All the cables from the control cabinet plug in at the rear of a robot's base. This part closes the base there and carries the connectors.

The base has a flat milled rim, 300 x 158 outside, round an opening of 250 x 104, whose middle lies 1 above the rim's. On the part go:
- a power socket: flange 140 x 43, body behind it 111.5 x 34, M4 holes at 130 x 32;
- a signal socket: flange 113 x 43, body 84.5 x 34, M4 holes at 103 x 32; both have latches 51 wide;
- a battery box: flange 110 x 76, M4 holes at 96 x 60, two thin leads out of its back;
- inside, a fuse holder 39 x 11 with one M3 screw, near those leads.

Fitters pull and push the plugs by hand. Hall air, up to 45 °C. Sixty a year.

Everything here is flat, so one laser-cut plate of S235 does it: 292 x 146, just inside the rim's edge.

The two sockets sit one above the other on the right, seen from behind, 56 apart, which leaves 5 mm between their latches. The battery box takes the left. Its flange clears the power socket's by 2 mm, so the width is well used and all bodies still fall inside the 250 opening.

The cut-outs are 113 x 35 and 86 x 35, about 1 mm larger than the bodies. A 12 mm hole behind the battery box passes its leads, and the fuse holder's M3 thread lies close by.

At 4 mm thick the plate gives an M4 screw nearly six threads, so sockets and box need no nuts behind. Six M6 screws hold the plate, in the middle of the rim's land. Taking them out lets the panel come back only as far as its wiring gives. The sockets' leads run on into the robot, and the power socket's earth lead ends on a screw in the base, so these must be undone before the panel comes right off.

The model, in build123d:

```python
"""Connector plate. The origin is where the robot's first axis meets the base's underside; y points to the rear and z up.
The plate lies on the rim at y = 335, and its middle is that of the opening, at z = 98."""

import math
from functools import cache
from typing import NamedTuple
from build123d import *

FLAT = Plane.XY
REAR = Plane(origin=(0, 0, 0), x_dir=(1, 0, 0), z_dir=(0, 1, 0))
PITCH = {3: 0.5, 4: 0.7, 5: 0.8, 6: 1, 8: 1.25, 10: 1.5, 12: 1.75, 16: 2, 20: 2.5}
TAP_DRILL = {3: 2.5, 4: 3.3, 5: 4.2, 6: 5, 8: 6.8, 10: 8.5, 12: 10.2, 16: 14, 20: 17.5}
CLEARANCE = {3: 3.6, 4: 4.5, 5: 5.5, 6: 6.6, 8: 9, 10: 11, 12: 13.5, 16: 17.5, 20: 22}
COUNTERBORE = {3: 6.5, 4: 8, 5: 10, 6: 11, 8: 15, 10: 18, 12: 20, 16: 26, 20: 36}
GREASE_PORT = (10, 1, 10)  # M10 x 1: diameter, pitch, depth of the thread
DRILL_POINT = 118
UNDER_REAMER = {"ream": 2, "ream in jig": 0.5}  # how much deeper the drill goes
CENTRE = ((0, 0),)
FOOT = (Align.CENTER, Align.CENTER, Align.MIN)
CUT = Mode.SUBTRACT


def corners(w, h, centre=(0, 0)):
    return tuple((centre[0] + x * w / 2, centre[1] + y * h / 2) for x, y in ((1, 1), (-1, 1), (-1, -1), (1, -1)))


def lead_in(d):
    return 1 if d > 100 else 0.5


class Cut(NamedTuple):
    """A machined feature. It starts at height z over the plane, on a surface that looks along the normal (way 1) or against it (-1).
    kind: face (d wide), seat (a bore that fits; inner: the opening in its floor), pocket (a bore with play), slot (between two spots),
    drill, through, sink, ream, ream in jig (to the drill's cone), tap, tap through, port (drilled into a gear room and tapped for a plug)."""
    kind: str
    on: Plane
    z: float
    way: int
    d: float
    depth: float = 0
    at: tuple = CENTRE
    inner: float = 0


def mouths(frame, *patterns):
    """The places of holes or screws, each with its z looking out."""
    return [frame * one.on.location * Pos(x, y, one.z) * Rot(0 if one.way > 0 else 180, 0, 0) for one in patterns for x, y in one.at]


class Screws(NamedTuple):
    """A pattern of cap screws: heads bear at height z over the plane, on its side way, and clamp grip."""
    size: float
    length: float
    on: Plane
    z: float
    way: int
    at: tuple
    grip: float
    sunk: float = 0

    def places(self, frame):
        return mouths(frame, self)

    def holes(self, on=None):
        on, top = on or self.on, self.z + self.way * self.sunk
        sinks = [Cut("sink", on, top, self.way, COUNTERBORE[self.size], self.sunk, self.at)] if self.sunk else []
        return [*sinks, Cut("through", on, top, self.way, CLEARANCE[self.size], self.sunk + self.grip, self.at)]

    def taps(self, on=None, through=0):
        depth = through or math.ceil(self.length - self.grip + 1.5 * PITCH[self.size])
        return [Cut("tap through" if through else "tap", on or self.on, self.z - self.way * self.grip, self.way, self.size, depth, self.at)]

    def pilots(self, on=None):
        """Holes in plastic for screws that cut their own thread."""
        return [Cut("sink", on or self.on, self.z - self.way * self.grip, self.way, round(0.8 * self.size, 1), self.length - self.grip + 2, self.at)]


def outline(points, r=0, inset=0):
    """A sketch of a polygon with round corners."""
    with BuildSketch() as sketch:
        Polygon(*points, align=None)
        if inset:
            offset(amount=-inset, kind=Kind.INTERSECTION)
        if r:
            fillet(sketch.vertices(), r)
    return sketch.sketch


def prism(on, points, z0, z1, r=0, inset=0, mode=Mode.ADD):
    extrude(on.offset(z0) * outline(points, r, inset), z1 - z0, dir=on.z_dir, mode=mode)


def drum(on, d, z0, z1, at=CENTRE, mode=Mode.ADD):
    with Locations(*[on.location * Pos(x, y, min(z0, z1)) for x, y in at]):
        Cylinder(d / 2, abs(z1 - z0), align=FOOT, mode=mode)


def spun(points, on=FLAT, mode=Mode.ADD):
    """Revolves a section of (radius, height) about the plane's normal."""
    revolve(on.location * Plane.XZ.location * outline(points), Axis(on.origin, on.z_dir), mode=mode)


@cache
def hole_shape(kind, d, depth):
    point = math.tan(math.radians(90 - DRILL_POINT / 2))
    section = [(0, 0), (d / 2, 0), (d / 2, -depth), (0, -depth)]
    if kind == "drill":
        section[-1] = (0, -depth - point * d / 2)
    if kind in ("tap", *UNDER_REAMER):
        core, deep = (TAP_DRILL[d] / 2, depth + math.ceil(3 * PITCH[d])) if kind == "tap" else (d / 2 - 0.1, depth + UNDER_REAMER[kind])
        section[-1:] = [(core, -depth), (core, -deep), (0, -deep - point * core)]
    if kind == "port":
        core, threaded = (d - GREASE_PORT[1]) / 2, GREASE_PORT[2]
        section[2:] = [(d / 2, -threaded), (core, -threaded), (core, -depth), (0, -depth - point * core)]
    if kind == "seat":
        section[1:2] = [(d / 2 + lead_in(d), 0), (d / 2, -lead_in(d))]
    with BuildPart() as hole:
        spun(section)
    return hole.part


def machine(cuts):
    """Takes the seats and holes out of the part."""
    for cut in cuts:
        if cut.kind == "slot":
            start, end = (cut.on.from_local_coords((*spot, cut.z)) for spot in cut.at)
            with BuildSketch(Plane(origin=(start + end) / 2, x_dir=end - start, z_dir=cut.on.z_dir)) as slot:
                SlotCenterToCenter((end - start).length, cut.d)
            extrude(slot.sketch, amount=-cut.way * cut.depth, mode=CUT)
        elif cut.kind != "face":
            shape = hole_shape(cut.kind, cut.d, cut.depth)
            with Locations(*mouths(Location(), cut)):
                add(shape, mode=CUT)


BOX_HALF = 150
BOX_REAR = 335
PANEL_T, PANEL_MIDDLE = 4, -98  # on the plane REAR, whose y points down
PANEL_OUTLINE = corners(2 * BOX_HALF - 8, 146, (0, PANEL_MIDDLE))
PANEL_SCREWS = Screws(6, 16, REAR, BOX_REAR + PANEL_T, 1, corners(274, 128, (0, PANEL_MIDDLE)) + ((0, PANEL_MIDDLE - 64), (0, PANEL_MIDDLE + 64)), PANEL_T)
PLUG_SPOTS, PLUG_LENGTHS = ((-55, PANEL_MIDDLE - 28), (-55, PANEL_MIDDLE + 28)), (120, 93)  # power, size 24 B; signals, size 16 B
PLUG_FLANGE_T = 5
PLUG_HOLES = [(length + 10, 32) for length in PLUG_LENGTHS]
PLUG_SCREWS = Screws(4, 10, REAR, BOX_REAR + PANEL_T + PLUG_FLANGE_T, 1, sum((corners(*holes, spot) for holes, spot in zip(PLUG_HOLES, PLUG_SPOTS)), ()), PLUG_FLANGE_T)
BATTERY_SPOT = (72, PANEL_MIDDLE)
BATTERY_HOLES = (96, 60)
BATTERY_SCREWS = Screws(4, 10, REAR, BOX_REAR + PANEL_T + 5, 1, corners(*BATTERY_HOLES, BATTERY_SPOT), 5)
FUSE_SCREW = Screws(3, 8, REAR, BOX_REAR - 4.5, -1, ((84, -122),), 4.5)  # inside the plate
PANEL_CUTS = [*PANEL_SCREWS.holes(), *PLUG_SCREWS.taps(through=PANEL_T), *BATTERY_SCREWS.taps(through=PANEL_T), *FUSE_SCREW.taps(through=PANEL_T)]

with BuildPart() as panel:
    prism(REAR, PANEL_OUTLINE, BOX_REAR, BOX_REAR + PANEL_T, r=6)
    for length, spot in zip(PLUG_LENGTHS, PLUG_SPOTS):
        prism(REAR, corners(length - 7, 35, spot), BOX_REAR, BOX_REAR + PANEL_T, r=3, mode=CUT)
    drum(REAR, 12, BOX_REAR, BOX_REAR + PANEL_T, (BATTERY_SPOT,), CUT)
    machine(PANEL_CUTS)

result = panel.part
```
